- Joins a gripper's sliding rack to its finger, through a slot in a fixed plate.
- Datum: rack underside z = 0, slide direction x, y = 0 on the slot's centre line.
- Steel rack: M3 thread at x = 2, M4 threads at 12.5 and 28.5, holes for 3 mm pins at 7.2 and 20.5.
- Plate: its underside is at z = -4.5. The slot is 8.6 mm wide and 74 mm long with round ends, which stop this part after 40 mm of travel.
- Finger: an L-shaped foot, 7 mm thick, from x = 7.05 to 43. It has holes for M4 at 12.5 and 28.5 and for a 3 mm pin at 20.5. The foot must come off without freeing this part from the rack.
- Grip: 140 N along x, 83 mm below the rack, at y = -20.5.
- 8,000 a year.

The grip works on a long lever: 140 N × 76 mm = 10.6 N m at the finger's foot. If the foot tips about the jaw's outer end and the inner M4 screw alone resists, it carries 10.6 / 0.0225 = 470 N, or 510 N if the gripper lost nothing to drag. Both M4 screws therefore pass through the jaw into the steel rack, and the jaw is only squeezed between. The grip also acts 20.5 mm beside the slot's centre line, and twists the foot by 140 N × 20.5 mm = 2.9 N m. With the screws 16 mm apart, that is 180 N across at each, and 190 N with its half of the grip. Tightened to 3 kN, each holds 0.15 × 3000 = 450 N by friction.

A tongue 34 mm long, 8 mm wide and 4.8 mm high reaches up through the slot. It leaves 0.3 mm on each side and stops at the ends after 40 mm. The body below is 40 × 20 × 9 mm and clears the plate by 0.3 mm.

From x = 7 outward the body is cut to a 2 mm web as the foot's seat. With the tongue behind it, 6.8 mm of metal lies under the screws. The thick heel holds its own M3 screw, so the jaw stays on when the finger comes off.

One pin locates jaw to rack; the other runs through all three. The jaw is milled from 7075-T6, since so thin a seat needs a strong alloy.

The part in build123d (millimetres):

```python
"""Jaw. The program keeps the gripper's origin: the slot's centre line is at y = 20.5 and the rack's underside at z = -24.5; x is as in the brief."""

import math
from collections import namedtuple
from build123d import *

class Sizes:
    """A named set of sizes; it may start from another set."""

    def __init__(self, like=None, **sizes):
        vars(self).update(vars(like) if like else {}, **sizes)


PITCH = {2: 0.4, 3: 0.5, 4: 0.7, 5: 0.8, 6: 1, 8: 1.25}
CLEARANCE = {2: 2.4, 3: 3.4, 4: 4.5, 5: 5.5, 6: 6.6, 8: 8.5}
KEY_PIN, KEY_PIN_LENGTH, KEY_PIN_PROUD = 3, 6, 2.3
GRIPPER = Sizes(width=94, depth=74, body=52, base=18, guide=11, guide_width=90, corner=4, wall=3, middle=-48, screws=(41.2, 30.5), pins=(41.2, 24), guide_pins=30, guide_screws=(20, 40), boss=4,
                flutes=(-33, -27, 27, 33), groove=(3, 0.8), land=3, land_width=44, land_foot=6, board_at=28, plugs_at=33, plugs_apart=15, sockets=(-7, -26), plug=14, track=20.5, stroke=40, opening=35)
POCKET = Sizes(base=(89, 11), guide=(87.4, 8.7), width=70.6, web=8, corner=2.6)  # length and depth in each piece
RAIL = Sizes(length=86, width=12, height=8, groove=5.5, screws=(-37.5, -12.5, 12.5, 37.5), head=(6, 4.5), sunk=1)  # MGN12
CARRIAGE = Sizes(length=45.4, block=32.4, width=27, cap=26.5, face=13, height=10, screws=(20, 20), thread=3.5)  # MGN12H
RACK = Sizes(ends=(-12, 34), width=28, height=5.5)
JAW = Sizes(length=40, width=20, height=9, web=2, shoulder=7, tongue=(34, 8), middle=15.5, play=0.3, screw_at=2, pins=(7.2, 20.5), long_pin=12, finger_screws=(12.5, 28.5))
FINGER = Sizes(length=81, thickness=8, heel=6, tip=24, shoulder=16, taper=57, gusset=2, pad=3, pad_height=10, vee=16, vee_angle=120)
FINGER_PAD = (8, 3.5, 1)
UP, DOWN = Vector(0, 0, 1), Vector(0, 0, -1)


def tan(angle):
    return math.tan(math.radians(angle))


def chamfered(corners):
    """The points of an outline; a corner's third number is its chamfer."""
    points = []
    for before, here, after in zip(corners[-1:] + corners, corners, corners[1:] + corners[:1]):
        if len(here) == 2:
            points.append(here)
            continue
        for other in (before, after):
            share = here[2] / math.dist(here[:2], other[:2])
            points.append(tuple(a + (b - a) * share for a, b in zip(here[:2], other)))
    return points


def section(corners, plane=Plane.XZ):
    """A sketch through corners. Half sections, as (radius, height), lie on Plane.XZ to turn about z, on Plane.ZX about x."""
    with BuildSketch(plane) as drawn:
        Polygon(*chamfered(corners), align=None)
    return drawn.sketch


def turned(corners):
    with BuildPart() as piece:
        revolve(section(corners), Axis.Z)
    return piece.part


def level(z):
    return Plane.XY.offset(z)


Bore = namedtuple("Bore", "kind d depth at way through head countersink pitch", defaults=(False, None, 0, None))


def pitch_of(hole):
    return hole.pitch or PITCH[hole.d]


def drill_for(hole):
    """The drill under a hole, and how deep its full diameter goes."""
    if hole.kind == "tapped":
        return round(hole.d - pitch_of(hole) + 0.01, 1), hole.depth + (0 if hole.through else 3 * pitch_of(hole))
    if hole.kind == "reamed":
        return round(hole.d - (0.5 if hole.d > 13 else 0.2 if hole.d > 5 else 0.1), 1), hole.depth + (0 if hole.through else 0.8)
    return hole.d, hole.depth


def hole_section(hole):
    drill, deep = drill_for(hole)
    r, top = hole.d / 2, 1
    mouth = [(r, top)]
    if hole.head:
        mouth = [(hole.head[0] / 2, top), (hole.head[0] / 2, -hole.head[1]), (r, -hole.head[1])]
    if hole.countersink:
        mouth = [(hole.countersink / 2 + top, top), (r, r - hole.countersink / 2)]
    core = [(drill / 2, -hole.depth), (drill / 2, -deep)] if deep > hole.depth else []
    return [(0, top), *mouth, (r, -hole.depth), *core, (0, -deep - (0 if hole.through else 0.3 * drill))]


def drilled(holes):
    """The solids that a list of holes takes away."""
    return [Location(Plane(origin=h.at, z_dir=-Vector(h.way))) * turned(hole_section(h)) for h in holes]


def pin_seat(at, way):
    """The hole that a key pin is pressed into."""
    return Bore("reamed", KEY_PIN - 0.02, KEY_PIN_LENGTH - KEY_PIN_PROUD, Vector(at), way)


GRIPPER.socket_face = GRIPPER.width / 2 + GRIPPER.land
JAW.top = -GRIPPER.base - GRIPPER.guide - JAW.play
JAW.closing = GRIPPER.opening - FINGER.pad - FINGER_PAD[2]
JAW.travel = (JAW.closing - GRIPPER.stroke, JAW.closing)  # inward from where a jaw stands: wide open, shut
CARRIAGE.middle = sum(JAW.travel) / 2
FINGER.top = JAW.top - JAW.web
FINGER.end = FINGER.top - FINGER.length
FINGER.vee_depth = FINGER.vee / 2 / tan(FINGER.vee_angle / 2)
RAIL.seat = POCKET.base[1] + RAIL.sunk - GRIPPER.base
RACK.bottom = RAIL.seat - CARRIAGE.face - RACK.height


def on_track(x, z):
    return Vector(x, GRIPPER.track, z)


def jaw_tongue():
    with BuildSketch(level(JAW.top)) as tongue:
        with Locations((JAW.middle, GRIPPER.track)):
            SlotOverall(*JAW.tongue)
    return tongue.sketch


def jaw_holes():
    low, seat = JAW.top - JAW.height, RACK.bottom - FINGER.top
    return [Bore("drilled", CLEARANCE[3], RACK.bottom - low, on_track(JAW.screw_at, low), UP, True, (6, 6.2)),
            *(Bore("drilled", CLEARANCE[4], seat, on_track(x, RACK.bottom), DOWN, True) for x in JAW.finger_screws),
            pin_seat(on_track(JAW.pins[1], RACK.bottom), DOWN)._replace(depth=seat, through=True), pin_seat(on_track(JAW.pins[0], RACK.bottom), DOWN)]


with BuildPart() as jaw:
    with Locations((GRIPPER.opening, GRIPPER.track, JAW.top)):
        Box(JAW.length, JAW.width, JAW.height, align=(Align.MAX, Align.CENTER, Align.MAX))
    extrude(jaw_tongue(), amount=RACK.bottom - JAW.top)
    with Locations(on_track(JAW.shoulder, FINGER.top)):  # the seat of the finger's foot
        Box(JAW.length, JAW.width, JAW.height, align=(Align.MIN, Align.CENTER, Align.MAX), mode=Mode.SUBTRACT)
    add(drilled(jaw_holes()), mode=Mode.SUBTRACT)

result = jaw.part
```
